Where the harness enters a robot's turning column from below, it rubs on the end of an aluminium tube. Design a liner for that mouth.

Datum: the tube's lower end face. The tube is 28 mm outside, and its bore is 25.5 mm for the first 13.5 mm and 25 mm beyond. It turns ±170 degrees with the column. A pulley spins round the tube at higher speed; its nearest face is 4 mm above the datum and its bore is 30 mm. Its screw heads, 15 mm and more from the axis, come down to 1 mm above the datum. On one side a fixed motor plate stands 17.7 mm from the axis, from 2.5 mm below the datum downward; its slots let it come 1.5 mm nearer while the belt is changed.

The harness is about 15 mm thick, with air hoses and fine wires. It comes in from the side, so it bends over the edge while it twists. The liner goes in from below once the tube is in place, and must not work loose. Dry indoor air, light grease on the cables. Quantity: 1,500 a year.

Cables slide and twist on this piece, so acetal suits it: it is smooth and slippery. It is a plain round part, turned from bar without a mould.

The shank is 25.6 mm in a 25.5 mm bore, a press fit of 0.1 mm that holds it without glue or screws. At 13 mm long it stops 0.5 mm short of the step in the tube. The 22 mm bore leaves a 1.8 mm wall and 7 mm of room for the 15 mm harness.

Below the tube a lip, 32 mm across and 4.5 mm high, covers the metal edge and stops the bush as it is pressed home. The lip starts at the tube's end, which keeps it 1 mm from the pulley's screw heads. Its 16 mm radius clears the motor plate by 1.7 mm, and by 0.2 mm with the plate at its nearest, so the lip can't be wider. The mouth flares through the full height of the lip with a 4.5 mm radius, so the harness bends over a curve instead of a corner.

The model, in build123d:

```python
"""A1 cable bush. z = 0 is the tube's lower end face, and z points down: the shank lies at negative z, inside the tube."""

import math
from types import SimpleNamespace as Sizes
from build123d import *

PITCH = {2.5: 0.45, 3: 0.5, 4: 0.7, 5: 0.8, 6: 1, 8: 1.25, 12: 1, 16: 1.5, 24: 1.5}
BUSH = Sizes(bore=22, seat=25.5, press=0.1, length=13, lip=32, flare=4.5)  # acetal, in the lower mouth of the tube; seat is the tube's bore there


def polar(r, angle):
    return r * math.cos(math.radians(angle)), r * math.sin(math.radians(angle))


def section(points):
    """Half of a turned section, from (radius, z) points."""
    with BuildSketch(Plane.XZ) as half:
        with BuildLine():
            Polyline(*points, close=True)
        make_face()
    return half.sketch


def spun(points):
    return Solid.revolve(section(points).face(), 360, Axis.Z)


def tap_drill_depth(f):
    return f.depth + 2 * PITCH[f.d]


def removed(f):
    """What one machined feature takes away, below z = 0."""
    r, z = f.d / 2, -f.depth
    if f.kind == "arc":
        with BuildSketch() as slot:
            SlotArc(Edge.make_three_point_arc(*(polar(f.r, f.start + k * f.sweep / 2) for k in range(3))), f.d)
        return Solid.extrude(slot.face(), (0, 0, z))
    if f.kind == "seat":
        z -= 0.6 * (f.floor is None)
        mouth = [(r + 0.6, 0.1), (r, -0.5)] if f.fit else [(r, 0.1)]
        return spun([(0, 0.1), *mouth, (r, z), (0, z)])
    if f.kind == "tapped" and not f.through:
        core = f.drill / 2
        return spun([(0, 0.1), (r, 0.1), (r, z), (core, z), (core, -tap_drill_depth(f)), (0, -tap_drill_depth(f) - 0.36 * core)])
    z -= 0.6 * f.through
    mouth = [(r, 0.1)]
    if f.kind == "drilled" and f.sunk:
        mouth = [(f.sunk[0] / 2, 0.1), (f.sunk[0] / 2, -f.sunk[1]), (r, -f.sunk[1])]
    if f.kind == "drilled" and f.cone:
        mouth = [(f.cone / 2 + 0.1, 0.1), (r, r - f.cone / 2)]
    return spun([(0, 0.1), *mouth, (r, z), (0, z if f.through else z - f.tip * r)])


def machine(features):
    """Cuts a table of seats, slots and holes from the part that is being built."""
    add([place * cut for f in features.values() for cut in [removed(f)] for place in f.places], mode=Mode.SUBTRACT)


def contour(steps, end, inner, edge):
    """The (radius, z) points of stepped diameters, with their outer corners chamfered."""
    way = 1 if inner else -1
    radii = [way * 999] + [d / 2 for d, _ in steps] + [way * 999]
    heights = [z for _, z in steps] + [end]
    points = []
    for before, r, after, low, high in zip(radii, radii[1:], radii[2:], heights, heights[1:]):
        points += [(r + way * edge, low), (r, low + edge)] if r and way * (before - r) > edge + 0.25 else [(r, low)]
        points += [(r, high - edge), (r + way * edge, high)] if r and way * (after - r) > edge + 0.25 else [(r, high)]
    return points


def trumpet(r, flare, top):
    """What a quarter round takes from the mouth of a bore."""
    with BuildSketch(Plane.XZ) as half:
        with BuildLine():
            Polyline((r + flare, top), (0, top), (0, top - flare), (r, top - flare))
            RadiusArc((r, top - flare), (r + flare, top), flare)
        make_face()
    return Solid.revolve(half.sketch.face(), 360, Axis.Z)


def lathe_body(t):
    """Adds a turned blank to the part that is being built."""
    outside, inside = contour(t.outside, t.end, False, t.edge), contour(t.inside, t.end, True, t.edge)
    add(spun(outside + inside[::-1]))
    if hasattr(t, "flare"):
        add(trumpet(t.inside[-1][0] / 2, t.flare, t.end), mode=Mode.SUBTRACT)
    if hasattr(t, "groove"):
        d, z, width = t.groove
        add(ring(d, 2 * d, z, z + width), mode=Mode.SUBTRACT)


A1_BUSH = Sizes(outside=[(BUSH.seat + BUSH.press, -BUSH.length), (BUSH.lip, 0)], inside=[(BUSH.bore, -BUSH.length)], end=BUSH.flare, edge=0.4, flare=BUSH.flare, features={})


def ring(inner, outer, low, high):
    return spun([(inner / 2, low), (outer / 2, low), (outer / 2, high), (inner / 2, high)])


t = A1_BUSH

with BuildPart() as piece:
    lathe_body(t)
    if t.features:
        machine(t.features)

result = piece.part
```
